A grinder's wheel guard swings on a 12 mm rod. Even with its clamping knob slack, it must never reach the wheel. Your part is the fixed stop on the rod that ends the swing both ways.

Work from the rod's axis and the guard's rear face. A 6 mm pin stands 5 mm out of that face, 15 mm from the axis. The rod has a 5 mm cross hole, 5 mm behind the face, for a spring pin 20 mm long. Looking at the guard's front and counting counter-clockwise from one end of that hole, the 6 mm pin must stop at 50 and at 148 degrees. Between them it travels the long way round, 262 degrees. The rod's bend begins 10 mm behind the guard.

The guard weighs about 0.3 kg, centred some 80 mm from the rod, and may be let fall against the stop. Abrasive dust gets everywhere. One per machine, 500 machines a year.

The stop is a collar with one ear, and the guard's pin meets the ear's two flanks at the two ends of the swing. The pin's centre must keep out of 360 - 262 = 98 degrees, and the ear fills that sector less half the pin's width on each side. Each flank therefore meets the pin squarely.

At its flanks the ear reaches almost 18 mm from the axis, past the pin's centre, so the pin cannot ride over it. A resting guard presses with about 3 N x 80 / 15 = 16 N, and a falling one with more, which mild steel takes easily.

Friction on the rod could slip, so a 5 mm spring pin goes through collar and rod. The collar is 22 mm across and hides the 20 mm pin. At 10 mm thick, it fills the space before the bend and leaves 2.5 mm on each side of the pin's hole.

The outline is flat, so it is laser-cut from plate. The bore is then reamed to 12.03 mm.

The collar can be pinned on the wrong way round. Turned over, it stops the guard at 180 - 148 = 32 and 180 - 50 = 130 degrees, so at one end the guard swings 18 degrees too far and can reach the wheel. Given half a turn round the rod, it takes its pin as well, but stops the guard at 50 + 180 = 230 and 148 + 180 = 328 degrees, and nothing keeps the guard off the wheel. So the ear's rear face has a 3 mm drill-point mark, set beside the rod's bend, where it stays in sight. The stop is on the right way when the mark is seen from behind and the ear points to the wheel.

The part in FreeCAD (millimetres):

```python
"""Guard stop. Collar, pinned on the rod behind the guard; the guard's pin meets its ear at both ends of the swing, so that the hood cannot reach the wheel.

Origin: on the rod's axis, in the face away from the guard. z points to the guard, whose rear face is at z = 10; the brief's angles count from +y"""

import math
import FreeCAD as App
import Part
from FreeCAD import Vector

UP = Vector(0, 0, 1)
DOWN = Vector(0, 0, -1)
STOP_COLLAR_D = 22
STOP_PIN_D = 5
GUARD_RANGE = (0, 262)
GUARD_ROD_D = 12
GUARD_STOP_T = 10
GUARD_STOP_WAY = 90
GUARD_STOP_EAR = 19
GUARD_STOP_MARK_D = 3
GUARD_STOP_MARK_R = 12
GUARD_PIN_ANGLE = 140
GUARD_PIN_D = 6


def polar(radius, angle):
    return radius * math.cos(math.radians(angle)), radius * math.sin(math.radians(angle))


def flank(swing, side):
    """The side of the ear that the pin meets, between the collar's rim and the ear's end."""
    rim = math.sqrt((STOP_COLLAR_D / 2) ** 2 - (GUARD_PIN_D / 2) ** 2)
    turn = App.Rotation(UP, GUARD_PIN_ANGLE - swing)
    return [turn.multVec(Vector(r, side * GUARD_PIN_D / 2, 0)) for r in (rim, GUARD_STOP_EAR)[::side]]


# Collar and ear
ear = flank(GUARD_RANGE[0], 1) + flank(GUARD_RANGE[1], -1)
collar = Part.Arc(ear[-1], Vector(STOP_COLLAR_D / 2, 0, 0), ear[0]).toShape()
blank = Part.Face(Part.Wire(Part.makePolygon(ear).Edges + [collar]))
stop = blank.extrude(UP * GUARD_STOP_T)

# The ear's upright edges, at its corners and at the collar
corners = [e for e in stop.Edges if e.BoundBox.ZLength > GUARD_STOP_T / 2 and e.CenterOfMass.x < 0]
stop = stop.makeFillet(1, corners)

# Bore, reamed through
stop = stop.cut(Part.makeCylinder((GUARD_ROD_D + 0.03) / 2, GUARD_STOP_T + 2, Vector(0, 0, GUARD_STOP_T + 1), DOWN))

# Spring pin, drilled through both walls
stop = stop.cut(Part.makeCylinder(STOP_PIN_D / 2, 2 * STOP_COLLAR_D,
                                  Vector(*polar(STOP_COLLAR_D, GUARD_STOP_WAY), GUARD_STOP_T / 2),
                                  Vector(*polar(-1, GUARD_STOP_WAY), 0)))

# Drill-point mark on the ear's rear face, which shows the right way round; the cone starts below the face
mark_depth = GUARD_STOP_MARK_D / 2 / math.tan(math.radians(59))
stop = stop.cut(Part.makeCone(GUARD_STOP_MARK_D, 0, 2 * mark_depth, Vector(-GUARD_STOP_MARK_R, 0, -mark_depth), UP))

result = stop
Part.show(result)
```
